A rotary actuator's upper shaft bearing, 55 mm across and 9 wide, needs a holder that closes a 61 mm opening in the aluminium body and lifts out together with the shaft. Taking the body's outer face as z = 0, the bearing lies from z = -12.2 to -3.2, a 25 mm shaft passes through, and the customer's bracket lies on that face, centred by a boss of 40 h9 that must stand 4 mm high. The body offers a pocket 6 mm deep with four M4 threads, 30 mm apart along the bore and 76 mm across it, but beside the opening along the bore its wall is only 6 mm thick; the bearing's load of 5.1 kN reverses at every swing, 200 N pushes outwards, and 3,000 are needed yearly.

A cup with a flange does all three jobs: it holds the bearing, closes the opening and carries the boss. Its walls are thin enough for pressure die casting in A380. The fits are then turned, except the flange's round sides between the ears: these are milled, as the ears bar a turning tool, and stay straight, because they press on the body's 6 mm wall. The ears' sides stay as cast. Without draft they would drag in the die, so they narrow by 1 degree towards the cup, which takes up to 0.1 mm off their 5.8 mm edge.

The cup is 61.02 mm outside, a light press, because any play would be hammered by the reversing load. Its wall is 3 mm round a 54.99 mm seat, with a 3 mm web over the bearing.

Only the 6 mm wall backs the cup along the bore, about 4.5 mm above the bearing's middle. That tips it with 5.1 kN x 4.5 mm = 23 N m, or 23 / (2 x 0.030) = 380 N on each screw. Two broad ears spread the four screws to resist it.

The flange stays 0.2 mm below the body's face so that the bracket seats on the body. The boss is therefore 4.2 mm high on the flange. Two M4 holes between the screws take jacking screws to lift it out. The cup leaves its press only after about 11 mm, and the flange is 5.8 mm thick, so these screws must be M4 x 20.

The part in CadQuery (millimetres):

```python
"""Retainer. The flange's upper face on z = 0."""

import math

import cadquery as cq

BREAK = 0.5  # lead-in chamfers
THREAD_MOUTH = 0.3
BEARING_DIA = 55
BEARING_WIDTH = 9
RELIEF_DIA, RELIEF_DEPTH = 48, 0.5  # keeps a shoulder off the shield and the inner ring
SHAFT_HOLE = 26  # the gear room breathes through it and the bearing's shields
CUP_WALL = 3
RETAINER_DIA = BEARING_DIA + 2 * CUP_WALL
BOSS_DIA, BOSS_HEIGHT, BOSS_PLAY = 40, 4, 0.04  # locating boss, 40 h9
PILOT_DIA, PILOT_LEAD = RETAINER_DIA + 0.02, 1
CUP_SEAT_DIA = BEARING_DIA - 0.01  # 55 K7; the body's bore closes it further
POCKET_DEPTH, FLANGE_DROP = 6, 0.2  # the flange stays below the mounting face
COLLAR_HEIGHT = BOSS_HEIGHT + FLANGE_DROP
RETAINER_WEB = 3  # over the upper bearing
EAR_OFFSET, EAR_PITCH = 38, 30  # two screws in each ear
EAR_RADIUS, EAR_BLEND, EAR_THICK = 8, 6, POCKET_DEPTH - FLANGE_DROP
EAR_DRAFT = 0.0175 * EAR_THICK  # 1 degree: what the ears' cast sides lose at their lower edge
EAR_HOLE, EAR_SINK_DIA, EAR_SINK = 4.5, 8.5, 3.5  # for M4 pan heads
EAR_SCREWS = [(a * EAR_PITCH / 2, b * EAR_OFFSET) for b in (-1, 1) for a in (b, -b)]
JACK_HOLES = [(0, s * EAR_OFFSET) for s in (-1, 1)]  # M4 x 20 screws lift it out by these, with the shaft


def turned(profile):
    """The solid that the (radius, z) outline sweeps about z."""
    return cq.Workplane("XZ").polyline(profile).close().revolve(360, (0, 0, 0), (0, 1, 0))


def ear_outline(hub, ear, z):
    """A round flange with two broad ears on the y axis, where the body's wall is thick."""
    flat, side, tip = EAR_PITCH / 2, EAR_PITCH / 2 + ear, EAR_OFFSET + ear
    # Centre of the blend between an ear's side and the hub, and where it meets the hub
    cx = side + EAR_BLEND
    cy = math.sqrt((hub + EAR_BLEND) ** 2 - cx**2)
    tx, ty = (c * hub / (hub + EAR_BLEND) for c in (cx, cy))
    outline = cq.Workplane("XY", origin=(0, 0, z)).moveTo(side, cy)
    for s in (1, -1):
        outline = (
            outline.lineTo(s * side, s * EAR_OFFSET)
            .radiusArc((s * flat, s * tip), -ear)
            .lineTo(-s * flat, s * tip)
            .radiusArc((-s * side, s * EAR_OFFSET), -ear)
            .lineTo(-s * side, s * cy)
            .radiusArc((-s * tx, s * ty), EAR_BLEND)
            .radiusArc((-s * tx, -s * ty), -hub)
            .radiusArc((-s * side, -s * cy), EAR_BLEND)
        )
    return outline.close().val()


pilot, boss, seat, hole = PILOT_DIA / 2, (BOSS_DIA - BOSS_PLAY) / 2, CUP_SEAT_DIA / 2, SHAFT_HOLE / 2
end, relief = -RETAINER_WEB - BEARING_WIDTH, -RETAINER_WEB + RELIEF_DEPTH

retainer = turned([(0, end), (pilot - BREAK, end), (pilot, end + PILOT_LEAD), (pilot, -EAR_THICK), (0, -EAR_THICK)])

# The ears narrow downwards; the round flange between them is a press fit and stays straight
flange = cq.Solid.makeLoft(
    [ear_outline(pilot, EAR_RADIUS - draft, z) for z, draft in ((-EAR_THICK, EAR_DRAFT), (0, 0))], True
)
collar = cq.Workplane("XY").circle(boss).extrude(COLLAR_HEIGHT).faces(">Z").edges().chamfer(BREAK)
retainer = retainer.union(cq.Workplane(obj=flange)).union(collar)

# Seat of the upper bearing
retainer = retainer.cut(
    turned([(0, end), (seat + BREAK, end), (seat, end + BREAK), (seat, -RETAINER_WEB), (RELIEF_DIA / 2, -RETAINER_WEB),
            (RELIEF_DIA / 2, relief), (hole, relief), (hole, COLLAR_HEIGHT - BREAK), (hole + BREAK, COLLAR_HEIGHT), (0, COLLAR_HEIGHT)])
)

retainer = (
    retainer.copyWorkplane(cq.Workplane("XY"))
    .pushPoints(EAR_SCREWS)
    .cboreHole(EAR_HOLE, EAR_SINK_DIA, EAR_SINK)
)
retainer = (
    retainer.copyWorkplane(cq.Workplane("XY"))
    .pushPoints(JACK_HOLES)
    .cskHole(4, 4 + 2 * THREAD_MOUTH, 90)  # M4
)

result = retainer
```
